When a mopping robot drives onto carpet, a small gear motor lifts its mop by 8 mm. Please design the cam that does this.

Datum: the shaft's axis, at the motor's face. The shaft is 3 mm with a flat to 2.5 mm, from 1 to 10 mm out. Below it, a chassis rib that holds the motor reaches up to 3.2 mm from the axis, as far as 1.9 mm out. A flat acetal yoke lies across above the shaft, 0.5 to 9.5 mm out, with its underside 3 mm above the axis when the mop is down. It presses down with up to 8 N. Half a turn must raise it fully, and it must then stay up without current.

The motor has no position sensor: it runs until it stalls, at up to 0.22 N m, so both ends of the half turn need a firm stop. For this the chassis has an upright rib, 9.9 to 12.5 mm out. Its edge stands 1.95 mm to one side of the axis, from 14 mm below to 10 mm above. 100,000 a year.

A round disc set off-centre does the job: 4 mm of offset gives 8 mm in half a turn. At 14 mm across, its top lies 3 mm above the shaft when down and 11 mm when up. In both places the load passes through the shaft's axis, so the yoke cannot turn the cam back. The most it asks is 8 x 0.004 = 0.032 N m, plus friction.

The cam is acetal, like the yoke. Dry, the two would wear each other and could squeak, so the disc's rim gets a dab of silicone grease at assembly. The disc is 2.9 mm thick, with a small hub toward the motor, and a D-shaped bore that presses onto the shaft.

A 4 mm pin, 8 mm from the axis, meets the same edge of the rib at the bottom and at the top, so one rib ends the turn both ways. At stall it takes 0.22/0.008 = 28 N, about 4.8 mm from its root: 28 x 4.8/6.4 = 21 MPa, which acetal stands.

CAD program (FreeCAD, mm):

```python
"""Lift cam. z along the shaft, from the motor's face; the lobe points to -y."""

import math

import FreeCAD as App
import Part
from FreeCAD import Vector

SLIGHT = 0.6  # draft on the stop pin


def lean(height, draft):
    return abs(height) * math.tan(math.radians(draft))


MOP_LIFT = 8
CAM_D = 14
CAM_PIN_D = 4


def boss(point, d, start, end, draft=SLIGHT):
    """A round boss, d across at its free end."""
    rise = end - start
    return Part.makeCone(d / 2 + lean(rise, draft), d / 2, rise, Vector(point[0], point[1], start))


def d_shaft(d, flat, start, end):
    height = end - start
    shaft = Part.makeCylinder(d / 2, height, Vector(0, 0, start))
    return shaft.cut(Part.makeBox(d, d, height, Vector(-d / 2, flat - d / 2, start)))


cam = Part.makeCylinder(CAM_D / 2, 6.4 - 3.5, Vector(0, -MOP_LIFT / 2, 3.5))
hub = Part.makeCylinder(5.6 / 2, 3.5 - 1.2, Vector(0, 0, 1.2))
pin = boss((0, -MOP_LIFT), CAM_PIN_D - 0.1, 6.4, 12.4)  # stop pin
cam = cam.fuse([hub, pin]).removeSplitter()
cam = cam.cut(d_shaft(2.96, 2.47, 1.2, 6.4))

result = cam
Part.show(result)
```
